Please design the flexible cover between a vehicle's hull and its swinging thruster pod. It keeps weed and line out of the gimbal. Water stands on both sides, so it carries no pressure.

All stations are behind the gimbal's centre. The hull ends in a round seat of 92 mm radius, from 28 to 40 mm. The pod has a flange of 80 mm radius, from 93 to 105 mm, and a body of 59 mm radius ahead of it. Behind the flange, a gap 1.2 mm wide is open from 73 mm radius outward and can pinch an edge.

The pod swings 15° about two crossed axes, both at once, at 10° a second. Twelve a year.

Both axes hard over lean the pod by 21°. The free rubber starts 2 mm inside the two edges. On the far side its ends are then 88 mm apart; on the near side they close to about 21 mm. At rest they are 50 mm apart, so a plain sleeve would have to stretch by three quarters. Folds do the work instead.

Four inward folds, 14 mm deep, hold over 100 mm of rubber, so the boot is never taut. Closed up, their eight flanks of 1.5 mm stack to 12 mm, which fits into the 21. They stay about 10 mm clear of the pod's body at rest.

Chloroprene stands sea water and can be peeled off a moulding core in spite of the folds. At the hull end, a cuff lies on the 92 mm seat under a clip. At the pod, a flat lip of 1.5 mm goes into the 1.2 mm gap, which squeezes it by a fifth.

The part in CadQuery (millimetres):

```python
"""Neck boot. Z runs forward from the gimbal's centre, so the stations behind it are negative."""

import cadquery as cq

POD_FLANGE = 80
POD_AFT = -105
NECK_FRONT, NECK_AFT, NECK_R, CUFF, BOOT_T, BOOT_LIP, BOOT_FOLD, BOOT_FOLDS = -40, -93, 92, 12, 1.5, 73.5, 14, 4


def boot_section():
    """A cuff for the clip, a lip that the pod's hub pinches, and folds that hold 106 mm of rubber, where both axes hard over ask 88."""
    r0, r1, z0, z1, lip = POD_FLANGE + BOOT_T / 2, NECK_R + BOOT_T / 2, NECK_AFT + 2, NECK_FRONT - 2, POD_AFT - BOOT_T / 2
    flanks = 2 * BOOT_FOLDS
    folds = [(r0 + (r1 - r0) * k / flanks - BOOT_FOLD * (k % 2), z0 + (z1 - z0) * k / flanks) for k in range(flanks + 1)]
    middle = [cq.Vector(*p) for p in [(BOOT_LIP, lip), (r0, lip), *folds, (r1, NECK_FRONT + CUFF)]]
    half, radius = BOOT_T / 2, 0.7 * BOOT_T

    # Up the left side of the middle line, then back down the other
    sketch = cq.Workplane("XZ").moveTo(BOOT_LIP, lip + half)
    for line in (middle, middle[::-1]):
        ways = [(b - a).normalized() for a, b in zip(line, line[1:])]
        normals = [cq.Vector(-w.y, w.x) for w in ways]
        for k, corner in enumerate(line[1:-1]):
            n0, n1 = normals[k], normals[k + 1]
            turn = 1 if ways[k].cross(ways[k + 1]).z > 0 else -1
            centre = corner + (n0 + n1) * (turn * radius / (1 + n0.dot(n1)))
            reach = half - turn * radius
            start, mid, end = (centre + n * reach for n in (n0, (n0 + n1).normalized(), n1))
            sketch = sketch.lineTo(start.x, start.y).threePointArc((mid.x, mid.y), (end.x, end.y))
        for side in (half, -half):
            end = line[-1] + normals[-1] * side
            sketch = sketch.lineTo(end.x, end.y)
    return sketch.close()


result = boot_section().revolve(360, (0, 0, 0), (0, 1, 0))
```
